Two small servos drive a robot's wrist by toothed belts. Each hangs from a mounting piece that also sets its belt's tension. That is your part: two per robot, 600 a year, one design for both.

Origin on the motor's axis, x along the belt. The motor has a 40 mm square flange, a spigot 30 across and 2 high, and two M4 screws on a 46 circle, on a diagonal; they come through the flange from the motor's side. It hangs through an opening 54 wide.

The seat is the floor of a pocket 73 wide, its corners rounded to 4.5. It has M4 threads at x = ±10, y = ±31.5. The pocket may end 22 mm from the axis, and a cover lies 7.4 mm above the floor. The motor must slide 2 mm each way. The belt pulls with about 100 N and runs above your part, within 13 mm of the centre line. The place is dry and closed.

A flat plate does this job. It is laser-cut from 4 mm mild steel and zinc-plated, and only the motor's two threads need a second operation. In steel, 4 mm gives M4 more than five turns; aluminium would want more depth, and the cover leaves little.

At 72 mm wide the plate bridges the 54 mm opening and rests on 9 mm at each side. At 39 mm long it reaches 19.5 from the axis, so with 2 mm of travel it stays half a millimetre inside the pocket's nearer end. Its own corners, rounded to 3, then clear the pocket's by just under 0.1; square ones would jam.

Four slots, 4.5 wide with 4 mm between their end centres, let the motor slide 2 mm each way along the belt. The screws then clamp the plate, and friction under four M4 easily holds 100 N. A hole of 30.3 centres the motor by its spigot. With low button heads, 2.2 high, plate and screws take 6.2 of the 7.4 mm.

CAD program (build123d, mm):

```python
"""Wrist motor plate."""

import math
from functools import cache
from types import SimpleNamespace as Sizes
from typing import NamedTuple
from build123d import *

LEAD_IN = 0.5
CLEARANCE = {3: 3.4, 4: 4.5, 5: 5.5, 6: 6.6, 8: 9, 10: 11}
SERVO_100 = Sizes(side=40, corner=54, flange=5, spigot=(30, 2), pcd=46, screw=4, screws=2, shaft=(8, 13), stator=54, brake=74, length=96, encoder=34, plug=(6.5, 9), grams=650)
SLOT_TRAVEL = 4
WRIST_PLATE, WRIST_PLATE_BOLTS = (39, 72, 4), (10, 31.5)
DOWN = (Align.CENTER, Align.CENTER, Align.MAX)


def polar(r, angle):
    return r * math.cos(math.radians(angle)), r * math.sin(math.radians(angle))


def circle_of(bolts, start=None):
    """Spots on a bolt circle (diameter, count, screw), half a step off the x axis unless a start is given."""
    step = 360 / bolts[1]
    return [polar(bolts[0] / 2, (step / 2 if start is None else start) + k * step) for k in range(bolts[1])]


def four(x, y):
    return [(x, y), (-x, y), (-x, -y), (x, -y)]


def ahead(plane, z):
    """The plane at z along a plane's normal."""
    return plane.offset(z)


class Holes(NamedTuple):
    """A hole pattern. The face looks out of the metal; kind is drill, tap, ream or bore; sink is a counterbore (d, depth) or a countersink (d,)."""
    face: Plane
    spots: list
    d: float
    depth: float
    kind: str = "drill"
    sink: tuple = ()

    def places(self, lift=0):
        return [self.face.location * Pos(x, y, lift) for x, y in self.spots]


def drill(holes):
    """Cuts the named hole patterns into the part being built; bores get their lead-in."""
    for h in holes.values():
        with Locations(*h.places()):
            Cylinder(h.d / 2, h.depth, align=DOWN, mode=Mode.SUBTRACT)
            if h.kind == "bore":
                Cone(h.d / 2 - LEAD_IN, h.d / 2 + LEAD_IN, 2 * LEAD_IN, align=DOWN, mode=Mode.SUBTRACT)
            if len(h.sink) == 2:
                Cylinder(h.sink[0] / 2, h.sink[1], align=DOWN, mode=Mode.SUBTRACT)
            if len(h.sink) == 1:
                Cone(0, h.sink[0] / 2, h.sink[0] / 2, align=DOWN, mode=Mode.SUBTRACT)


WRIST_PLATE_SPOTS = four(*WRIST_PLATE_BOLTS)
level = lambda z: ahead(Plane.XY, z)


def motor_spots(servo):
    return circle_of((servo.pcd, servo.screws), 45)


def motor_plate_holes(servo, thick):
    return {"motor screws": Holes(level(thick), [(-y, x) for x, y in motor_spots(servo)], servo.screw, thick, "tap")}


def motor_plate(servo, length, width, thick, corner, spots, screw):
    """A plate whose slots let the motor slide along x to tension its belt."""
    with BuildPart() as part:
        with BuildSketch():
            RectangleRounded(length, width, corner)
            Circle(servo.spigot[0] / 2 + 0.15, mode=Mode.SUBTRACT)
            with Locations(*spots):
                SlotCenterToCenter(SLOT_TRAVEL, CLEARANCE[screw], mode=Mode.SUBTRACT)
        extrude(amount=thick)
        drill(motor_plate_holes(servo, thick))
    return part.part


@cache
def make_wrist_motor_plate():
    return motor_plate(SERVO_100, *WRIST_PLATE, 3, WRIST_PLATE_SPOTS, 4)


result = make_wrist_motor_plate()
```
